We need the plate that closes the left end of a wafer saw's instrument tower, so that nobody reaches the hoses inside. 150 a year, one per machine.

Measure x from the machine's left face, y backward from its lower front panels and z from the floor. The tower's skin is 2 mm mild steel, folded into a front and a roof, and its left edge is at x 0. Inside, the front is at y 37, the roof at z 1,233, and the bend between them has a 13 mm radius. The skin's front ends at z 895 and its roof at y 465.

Below the skin, a worktop leaves a slot 3 mm wide from x 0, starting at y 37. The side panel underneath has its top edge at z 843, and the panel behind starts at y 467; both lie flush with x 0. Inboard, keep clear of x 20.

The plate carries only itself. Its outside sees dry room air, wiping and the odd knock. Its inside also meets mist from the cutting water, which is drawn through the tower to the exhaust.

Nothing hangs on this plate, so a flat blank will do. I cut it by laser from 2 mm DC01, the same steel and thickness as the skin, so the two weld together and take one coat of powder. The coat must cover the inside and the cut edges too, or the mist will rust them. No bend is needed.

The plate sits inside the fold, with its outer face flush at x 0. Its front edge is at y 37, its top at z 1,233, and the corner between them has the skin's inner radius of 13 mm, so the weld follows a closed joint. A flange for screws would need folding and show its heads outside.

The lower edge runs down to z 847, past the end of the skin. There the 2 mm sheet passes through the 3 mm slot in the worktop and leaves 4 mm above the side panel. From z 895 down the front edge steps back 1 mm, to y 38, because at y 37 it would touch the front end of the slot, with no play for the powder or the cut. The rear edge stops at y 465, 2 mm short of the next panel.

The lower rear corner is held by neither weld and will give when pushed. I accept that for a cover without load.

The part in build123d (millimetres):

```python
"""Tower side."""

import math
from build123d import *

UP = (0, 0, 1)
RIGHT = (1, 0, 0)
AFT = (0, 1, 0)
HEIGHT = 1235
HOOD_Y = 35  # front of tower, hoods and door
BROW_R = 15  # upper front edge
SHEET = 2
PAN_Z1 = 845
LEDGE_Z = 895  # top of the worktop, where the skin's front ends
SLOT_PLAY = 1  # between the front edge and the end of the worktop's slot
TOWER_REAR_Y = 465
SKETCH_PLANE = {"X": Plane.YZ, "Y": Plane.XZ, "Z": Plane.XY}
ALONG = {"X": RIGHT, "Y": AFT, "Z": UP}


def outline(points):
    """A sketch through corners (u, v) or (u, v, radius)."""
    with BuildSketch(mode=Mode.PRIVATE) as sketch:
        with BuildLine():
            Polyline(*[p[:2] for p in points], close=True)
        make_face()
        for radius in sorted({p[2] for p in points if len(p) > 2 and p[2]}):
            corners = [p for p in points if p[2:] == (radius,)]
            fillet([v for v in sketch.vertices() if any(math.hypot(v.X - p[0], v.Y - p[1]) < 1e-5 for p in corners)], radius)
    return sketch.sketch


def prism(axis, points, span, mode=Mode.ADD):
    """An outline in (y, z), (x, z) or (x, y), extruded along X, Y or Z."""
    way = Vector(ALONG[axis])
    extrude(Pos(way * min(span)) * (SKETCH_PLANE[axis] * outline(points)), amount=max(span) - min(span), dir=way, mode=mode)


front, top = HOOD_Y + SHEET, HEIGHT - SHEET
with BuildPart() as side:
    prism("X", [(front + SLOT_PLAY, PAN_Z1 + 2), (TOWER_REAR_Y, PAN_Z1 + 2), (TOWER_REAR_Y, top), (front, top, BROW_R - SHEET),
                (front, LEDGE_Z), (front + SLOT_PLAY, LEDGE_Z)], (0, SHEET))

result = side.part
```
